The base carries every part of a benchtop machine that drops a plating sample. Datum: deck surface, midway between the guide rods; x runs backward, y sideways.
- Two upright 7.95 mm rods at x 0, y ±42.5, each with about 4.1 N m
- Motor bracket, 10 mm above the deck: M4 at x 58 and 74, y -14 and 34; 4 mm dowels at x 66, y -19 and 39
- At the same level, M4 for a control pack (x 69 and 175, y -53) and a capacitor (x 89, y 66)
- Front wall: inner face at x 27.5, M4 at y ±16, 5.5 mm up
- Rear wall: M4 at x 190, y ±60, on the deck
- Cover, 170 mm wide, x 26 to 201
- Two guard blocks, 22 x 9 mm, at x 11, y ±51.5; M3 from below at x 6
- Four rubber feet, 22 mm across, M4
- Acid splashes; under 2 kg; 60 a year

The base stands in acid splashes and holds mains parts, so I mill it from PVC plate, which neither corrodes nor conducts. Sixty a year don't pay for a mould.

The rods set the thickness. In a seat 25 mm deep, 4.1 N m presses at most 6 × 4100 / (8 × 25²) = 4.9 MPa, which PVC bears easily, so the base is 28 mm thick under the deck. An M5 set screw from the front edge locks each rod, at mid-thickness.

A plinth lifts the bracket and electrics by the 10 mm asked for, and its front face takes the front wall's screws. Below it, a hollow of 130 x 124 x 22 mm saves about 0.5 kg and still leaves 16 mm of floor for the blind threads. The guard blocks sit in pockets 2 mm deep, so one screw each is enough to keep them from turning.

The model, in CadQuery:

```python
"""Base. Origin on the deck, between the rods."""

import math
import cadquery as cq

PITCH = {3: 0.5, 4: 0.7, 5: 0.8}  # ISO metric coarse
CLEAR = {3: 3.4, 4: 4.5, 5: 5.5}  # clearance holes
LEAD = 0.5  # lead-in of the rod seats and dowel holes
SEAT_D = 8
FOOT_H = 14
FOOT_INSET = 15
BASE_L, BASE_W, BASE_T, BASE_R = 228, 170, 28, 3
BASE_FRONT = -27
BASE_REAR = BASE_FRONT + BASE_L
DECK = FOOT_H + BASE_T
PLINTH_H, PLINTH_W, PLINTH_REAR = 10, 160, 181  # the box's floor stands above the wet deck
HOLLOW_X, HOLLOW, HOLLOW_R, HOLLOW_DEEP = 107, (130, 124), 12, 22  # in the underside
DECK_THREAD, FOOT_THREAD = 10, 12  # depths
FEET = [(x, s * (BASE_W / 2 - FOOT_INSET)) for x in (BASE_FRONT + FOOT_INSET, BASE_REAR - FOOT_INSET) for s in (-1, 1)]
BOX_L = 175
BOX_FRONT = BASE_REAR - BOX_L
PANEL_T = 1.5
PANEL_SCREW_X, PANEL_SCREW_Y = 11, 60
PLINTH_FRONT = BOX_FRONT + PANEL_T
FRONT_SCREW_Y = 16
FRONT_SCREW_Z = 5.5
FRAME_OFFSET = 10
GEARHEAD_X = 46
BRACKET_SCREWS = [(x, y) for x in (12, 28) for y in (-24, 24)]
BRACKET_DOWELS = [(20, y) for y in (-29, 29)]  # they fix the motor bracket's place
DOWEL_D = 4
DOWEL_SUNK = 8
DOWEL_FIT = 0.03
ROD_Y = 42.5
ROD_SEAT = 25
ROD_LOCK_Z = DECK - BASE_T / 2
LOCK_MOUTH = 11
GUARD_REAR = 22
GUARD_W = 120
GUARD_T = 4
CLEAT_L = 22
CLEAT_W = 9
CLEAT_R = 3.5
CLEAT_SUNK = 2
CLEAT_PLAY = 0.2
CLEAT_X, CLEAT_Y = GUARD_REAR - CLEAT_L / 2, GUARD_W / 2 - GUARD_T - CLEAT_W / 2
CLEAT_SCREW_X = 6
CLEAT_GRIP = 9
CLEAT_BORE = 6.5
PACK_AT = (122, -53)
PACK_EAR = 53
CAPACITOR_AT = (110, 66)
CAPACITOR_EAR = -21
REAR_SCREWS = [(BASE_REAR - PANEL_SCREW_X, s * PANEL_SCREW_Y) for s in (-1, 1)]
BRACKET_FIXINGS, DOWELS = [[(GEARHEAD_X + x, FRAME_OFFSET + y) for x, y in places] for places in (BRACKET_SCREWS, BRACKET_DOWELS)]
CAPACITOR_SCREW = (CAPACITOR_AT[0] + CAPACITOR_EAR, CAPACITOR_AT[1])
PACK_SCREWS = [(PACK_AT[0] + s * PACK_EAR, PACK_AT[1]) for s in (-1, 1)]
FLOOR_SCREWS = [*BRACKET_FIXINGS, CAPACITOR_SCREW, *PACK_SCREWS]


def hole(body, places, d, depth, lead=0.0, point=180):
    """A hole sunk at each place, with a lead-in and the angle of its drill's point."""
    r = d / 2
    tip = depth + r * math.tan(math.radians(90 - point / 2))
    mouth = [(r + lead, 0), (r, -lead)] if lead else [(r, 0)]
    section = cq.Workplane("XZ").polyline([(0, 0), *mouth, (r, -depth), (0, -tip)]).close()
    drill = section.revolve(360, (0, 0, 0), (0, 1, 0)).val()
    return body.cut(places.eachpoint(lambda loc: drill.moved(loc), True))


def tapped(body, places, m, depth):
    """A blind thread, drilled three pitches deeper."""
    body = hole(body, places, m, depth)
    return hole(body, places, m - PITCH[m], depth + 3 * PITCH[m], point=140)


deck = cq.Workplane("XY")
floor = cq.Workplane("XY", origin=(0, 0, PLINTH_H))
underside = cq.Workplane(cq.Plane(origin=(0, 0, -BASE_T), xDir=(1, 0, 0), normal=(0, 0, -1)))
plinth_front = cq.Workplane(cq.Plane(origin=(PLINTH_FRONT, 0, FRONT_SCREW_Z), xDir=(0, 1, 0), normal=(-1, 0, 0)))
base_front = cq.Workplane(cq.Plane(origin=(BASE_FRONT, 0, ROD_LOCK_Z - DECK), xDir=(0, 1, 0), normal=(-1, 0, 0)))

plinth = (
    cq.Workplane("XY", origin=((PLINTH_FRONT + PLINTH_REAR) / 2, 0, 0))
    .rect(PLINTH_REAR - PLINTH_FRONT, PLINTH_W)
    .extrude(PLINTH_H)
    .edges("|Z")
    .fillet(BASE_R)
)
hollow = (
    cq.Workplane("XY", origin=(HOLLOW_X, 0, -BASE_T))
    .rect(*HOLLOW)
    .extrude(HOLLOW_DEEP)
    .edges("|Z")
    .fillet(HOLLOW_R)
)
cleats = (
    cq.Workplane("XY")
    .pushPoints([(CLEAT_X, -CLEAT_Y), (CLEAT_X, CLEAT_Y)])
    .rect(CLEAT_L + CLEAT_PLAY, CLEAT_W + CLEAT_PLAY)
    .extrude(-CLEAT_SUNK)
    .edges("|Z")
    .fillet(CLEAT_R + CLEAT_PLAY / 2)
)
base = (
    cq.Workplane("XY", origin=(BASE_FRONT + BASE_L / 2, 0, 0))
    .rect(BASE_L, BASE_W)
    .extrude(-BASE_T)
    .edges("|Z")
    .fillet(BASE_R)
    .union(plinth)
    .cut(hollow)
    .cut(cleats)
)

base = hole(base, deck.pushPoints([(0, -ROD_Y), (0, ROD_Y)]), SEAT_D, ROD_SEAT, LEAD)
base = tapped(base, deck.pushPoints(REAR_SCREWS), 4, DECK_THREAD)
base = tapped(base, floor.pushPoints(FLOOR_SCREWS), 4, DECK_THREAD)
base = tapped(base, plinth_front.pushPoints([(-FRONT_SCREW_Y, 0), (FRONT_SCREW_Y, 0)]), 4, DECK_THREAD)
base = hole(base, floor.pushPoints(DOWELS), DOWEL_D - DOWEL_FIT, DOWEL_SUNK + 1, LEAD, point=140)
base = tapped(base, underside.pushPoints(FEET), 4, FOOT_THREAD)

cleat_screws = underside.pushPoints([(CLEAT_SCREW_X, -CLEAT_Y), (CLEAT_SCREW_X, CLEAT_Y)])
base = hole(base, cleat_screws, CLEAT_BORE, BASE_T - CLEAT_SUNK - CLEAT_GRIP)
base = hole(base, cleat_screws, CLEAR[3], BASE_T)

rod_locks = base_front.pushPoints([(-ROD_Y, 0), (ROD_Y, 0)])
base = hole(base, rod_locks, CLEAR[5], LOCK_MOUTH, point=140)
base = hole(base, rod_locks, 5, -BASE_FRONT)

result = base
```
